Two rollers pinch a wire and push it forward. One is driven; a gear on each makes the other turn with it at the same speed, in the opposite direction.

- The rollers' axes are 30.0 mm apart when empty. The thickest wire, 1.2 mm, spreads them to 30.96 mm.
- Each gear sits on a round seat of 15.97 mm, against the roller's shoulder. The next part begins 10 mm from that shoulder. The two rollers' shoulders lie in one plane and are flat out to 29 mm in diameter.
- The pair passes on up to 0.5 N m at about 320 turns a minute, with many starts and stops.
- Enamel dust and a little oil are present.
- Each machine has four gears, so 240 are needed a year.

Equal speed and a 30 mm distance give two equal gears: 30 teeth of module 1. Each tooth is 0.06 mm thin, so the pair does not bind when the rollers close.

The load is light: 0.5 N m is 33 N at the teeth, roughly 15 MPa at the root of a 9 mm face. That width leaves 1 mm to the next part. C45 is hobbed without hardening.

The bore is 16 mm, with 0.03 mm of room on the seat for retaining compound. This leaves a full 5.5 mm under the teeth, with no keyway or screw.

The spread is the weak point. With teeth of ordinary length, 32 mm across the tips, the contact ratio drops below one beyond 30.7 mm, with wire over about 0.95 mm, and the drive becomes uneven. At 30.96 mm it is only 0.79. The teeth are therefore longer: 32.5 mm across the tips instead of 32, and 27 mm across the roots instead of 27.5. That brings the ratio at 30.96 mm to 1.14 and takes a special hob. The longer teeth must still be tried with thick wire.

With the rollers closed, the tips of each gear reach 0.75 mm over the flat shoulder of the other roller, and square tips would rub on it. The teeth therefore have a chamfer of 1.25 mm x 45° on their tips, at the end that faces the shoulder; this leaves a gap of 0.5 mm. The tips are then 7.75 mm wide, and the ratio of 1.14 holds over that width. The gear must go onto its seat with the chamfered end first.

CAD program (CadQuery, mm):

```python
"""Feed gear. z runs along the roller's axis from the middle of its rim; the roller's shoulder is at z = 4."""

import math
import cadquery as cq

LEAD_IN, BACKLASH = 0.5, 0.06


def polar(r, angle):
    return (r * math.cos(math.radians(angle)), r * math.sin(math.radians(angle)))


def ring(corners):
    """The solid that corners (r, z) sweep around the z axis."""
    return cq.Workplane("XZ").polyline(corners).close().revolve(360, (0, 0, 0), (0, 1, 0))


def teeth(plane, count):
    """The outline of an involute spur gear of module 1 with long teeth, one of them on +x."""
    pitch = count / 2
    base, root, tip = pitch * math.cos(math.radians(20)), pitch - 1.5, pitch + 1.25  # long enough for the thickest wire
    involute = lambda r: math.tan(a := math.acos(min(base / r, 1))) - a
    half = lambda r: math.degrees((math.pi / 2 - BACKLASH) / count + involute(pitch) - involute(r))
    foot = root + 0.6  # just outside the base circle
    flank = [(root, half(foot) + math.degrees(0.25 / root)), (foot, half(foot)), (pitch, half(pitch)), (tip, half(tip))]
    outline = plane
    for k in range(count):
        at = k * 360 / count
        rising, falling = ([polar(r, at + s * a) for r, a in flank] for s in (-1, 1))
        outline = outline.lineTo(*rising[0]) if k else outline.moveTo(*rising[0])
        outline = (
            outline.lineTo(*rising[1])
            .threePointArc(rising[2], rising[3])
            .lineTo(*falling[3])
            .threePointArc(falling[2], falling[1])
            .lineTo(*falling[0])
        )
    return outline.close()


FEED_TEETH = 30


def plain_bore(d, z):
    return [(d / 2 + LEAD_IN, z[0]), (d / 2, z[0] + LEAD_IN), (d / 2, z[1] - LEAD_IN), (d / 2 + LEAD_IN, z[1])]


GEAR_SEAT, FEED_GEAR_Z = 16, (4, 13)
CHAMFER_R, SHOULDER = FEED_TEETH / 2, FEED_GEAR_Z[0]  # the tips' chamfer starts here and clears the other roller's shoulder

result = (
    teeth(cq.Workplane("XY", origin=(0, 0, FEED_GEAR_Z[0])), FEED_TEETH)
    .extrude(FEED_GEAR_Z[1] - FEED_GEAR_Z[0])
    .cut(ring([(0, FEED_GEAR_Z[0]), *plain_bore(GEAR_SEAT, FEED_GEAR_Z), (0, FEED_GEAR_Z[1])]))
    .cut(ring([(CHAMFER_R, SHOULDER), (CHAMFER_R + 2, SHOULDER), (CHAMFER_R + 2, SHOULDER + 2)]))
)
```
